Cross bar of a pusher that slides a landed drone into place and carries its charging contacts.

- Two steel fins, each 12 mm thick and centred 37 mm either side of the bar's middle, hold it from behind.
- Two contacts, 105 mm long, sit on its front, centred 203 mm either side of the middle. Matching blocks sit behind. Two M5 screws, 52 mm apart, run through block, bar and contact. The screws are 55 mm long, with 25 mm of block and 10 mm of thread in the contact.
- The drive pushes with 400 N, and 900 N at a jam. A skewed drone may put all of it on one contact.
- It moves just above a deck, outdoors when in use.
- 60 a year.

The screws settle the depth: 55 - 25 - 10 leaves 20 mm for the bar. A 20 x 20 x 2 square section fits, and gives the contacts a flat seat.

The worst load is a jam on one contact: 900 N at 203 - 43 = 160 mm beyond the fin, or 144 N m. With a modulus of about 695 mm³ that is 207 MPa. S235 would be close to its limit, so I use S355.

The bar is 510 mm long and ends level with the contacts' outer ends, so nothing sticks out to catch a skid.

It is sawn from stock, then drilled through both walls with four 5.5 mm holes, at 177 and 229 mm either side of the middle. They lie well outside the fins, where the bending moment is small. It is welded to the fins and painted.

CAD program (FreeCAD, mm):

```python
"""Pusher bar."""

import FreeCAD as App
import Part
from FreeCAD import Vector

PUSH_BAR = (20, 20, 2)
PUSH_BAR_L = 510
CONTACT_Y = 203
CONTACT_BOLT = 26
SIDES = (-1, 1)


def rounded_bar(length, w, h, radius):
    bar = Part.makeBox(length, w, h, Vector(-length / 2, -w / 2, -h / 2))
    long_edges = [e for e in bar.Edges if abs(e.Vertexes[0].X - e.Vertexes[1].X) > length / 2]
    return bar.makeFillet(radius, long_edges)


def tube(section, length):
    """A box section along x about the origin."""
    w, h, wall = section
    outer = rounded_bar(length, w, h, 2 * wall)
    inner = rounded_bar(length, w - 2 * wall, h - 2 * wall, wall)
    return outer.cut(inner)


def holes(d, depth, spots):
    """Cylinders along y, centred on y = 0, at spots (x, z)."""
    return [Part.makeCylinder(d / 2, depth, Vector(x, -depth / 2, z), Vector(0, 1, 0)) for x, z in spots]


CONTACT_SCREWS = [s * CONTACT_Y + t * CONTACT_BOLT for s in SIDES for t in SIDES]

bar = tube(PUSH_BAR, PUSH_BAR_L)
bar = bar.cut(holes(5.5, PUSH_BAR[0] + 2, [(x, 0) for x in CONTACT_SCREWS]))

result = bar
Part.show(result)
```
